- Job: grips the left edge of an exchangeable applicator on a crimping press, and lets go by itself when the hand lever is undone. No tools.
- Datum: the foot of the applicator base's left bevel, on the plate's top. The base is 6 mm thick and bevelled 30° from upright, leaning away from the jaw.
- The applicator's body rises above the base, 4 mm inward of the datum. The applicator enters from the front.
- The lever's M6 stud pushes inward, 6 mm above the plate. Its block stands 30 mm outward of the datum.
- The lever is 22 mm long; 50 N on it gives 1.1 N m, or about 0.9 kN of thrust.
- Opening needed: about 2 mm. The plate below can be drilled and tapped.
- Workshop air, some oil; 600 a year.

A block 30 mm wide, centred on the stud, slides on the plate and hooks over the bevel with a matching 30° flank. Its nose ends 0.5 mm short of the applicator's body. It is milled from C45, sole up for the 60° cutter, and hardened against the stud and the sliding bases.

The bevel pushes the jaw up with 0.9 x tan 30° = 0.5 kN. A 6 mm shoulder screw, 12 mm long, holds it down; the jaw is 11.9 mm high, so it still slides when the screw is tight. The screw's 10 mm slot allows 2 mm of opening. The jaw then still overlaps the bevel by 1.5 mm, so the base can slide but not lift out.

Two 4 mm pins, 12 mm apart in line with the travel, run in 4.15 mm slots and keep the jaw square. They are solid 4 m6 dowel pins, 16 mm long: slotted spring pins (ISO 8752) measure at least 4.4 mm when free, so the ends that stand out of the plate would spread and jam in the slots. The plate's designer is asked to ream the two holes to 4 H7 and to have the dowels pressed in, with 7 mm standing out.

A 4.5 mm blind hole takes a small spring that bears on the shoulder screw and pushes the jaw open. The front corner is cut back 5 x 6 mm to lead the base in.

The model, in FreeCAD:

```python
"""Clamp jaw. Two pins guide it, and a spring that bears on its screw opens it as the lever is undone

The brief's datum is the line x = -70, z = 0. X points inward and y to the rear; the stud pushes at y = 2.
"""

import math

import FreeCAD as App
import Part
from FreeCAD import Vector

DOWEL_PIN = (4, 16)  # ISO 8734 m6: solid, as a spring pin's free end would jam in its slot
BASE_X = (-70, 31)
BASE_T = 6
BEVEL_ANGLE = 30
BEVEL = BASE_T * math.tan(math.radians(BEVEL_ANGLE))
DOVETAIL_LEAD = (5, 6)  # across and along, on the corners that meet as the applicator goes in
JAW_Y, JAW_L, JAW_H, JAW_SCREW, JAW_SLOT, JAW_CHAMFER = (-13, 17), 24, 11.9, (-78, 2), (10, 6.3), 3
JAW_PINS, JAW_PIN_SLOT = [(x, 11.5) for x in (-89, -77)], DOWEL_PIN[0] + 0.15  # they keep the jaw square
JAW_SPRING_HOLE, JAW_SPRING_Z, JAW_SPRING_L = 4.5, 3.5, 9
JAW_SHOULDER = (6, 12)  # ISO 7379: the jaw slides under the head of the tightened screw
JAW_SPRING_X = (JAW_SCREW[0] - JAW_SHOULDER[0] / 2 - JAW_SPRING_L, JAW_SCREW[0] - JAW_SHOULDER[0] / 2)
JAW_TRAVEL = (JAW_SLOT[0] - JAW_SHOULDER[0]) / 2


def prism(points, direction):
    """Extrudes a polygon."""
    return Part.Face(Part.makePolygon(points + points[:1])).extrude(direction)


def slot(length, width, x, y):
    """A slot along X, through the height of the jaw; length is overall."""
    r = width / 2
    a = length / 2 - r
    edges = [
        Part.LineSegment(Vector(x - a, y - r, 0), Vector(x + a, y - r, 0)).toShape(),
        Part.Arc(Vector(x + a, y - r, 0), Vector(x + a + r, y, 0), Vector(x + a, y + r, 0)).toShape(),
        Part.LineSegment(Vector(x + a, y + r, 0), Vector(x - a, y + r, 0)).toShape(),
        Part.Arc(Vector(x - a, y + r, 0), Vector(x - a - r, y, 0), Vector(x - a, y - r, 0)).toShape(),
    ]
    return Part.Face(Part.Wire(edges)).extrude(Vector(0, 0, JAW_H))


def lead_in(corner, size):
    """The triangle that comes off a corner; size is signed, toward the piece."""
    x, y = corner
    return prism([Vector(x, y, 0), Vector(x + size[0], y, 0), Vector(x, y + size[1], 0)], Vector(0, 0, JAW_H))


toe, heel = BASE_X[0] + BEVEL, BASE_X[0] - JAW_L
profile = [(heel, 0), (BASE_X[0], 0), (toe, BASE_T), (toe, JAW_H - JAW_CHAMFER), (toe - JAW_CHAMFER, JAW_H),
           (heel, JAW_H)]
jaw = prism([Vector(x, JAW_Y[0], z) for x, z in profile], Vector(0, JAW_Y[1] - JAW_Y[0], 0))
jaw = jaw.cut(lead_in((toe, JAW_Y[0]), (-DOVETAIL_LEAD[0], DOVETAIL_LEAD[1])))
jaw = jaw.cut(slot(*JAW_SLOT, *JAW_SCREW))
for x, y in JAW_PINS:
    jaw = jaw.cut(slot(JAW_PIN_SLOT + JAW_TRAVEL + 1, JAW_PIN_SLOT, x + JAW_TRAVEL / 2, y))
jaw = jaw.cut(Part.makeCylinder(JAW_SPRING_HOLE / 2, toe - JAW_SPRING_X[0],
                                Vector(JAW_SPRING_X[0], JAW_SCREW[1], JAW_SPRING_Z), Vector(1, 0, 0)))

result = jaw
Part.show(result)
```
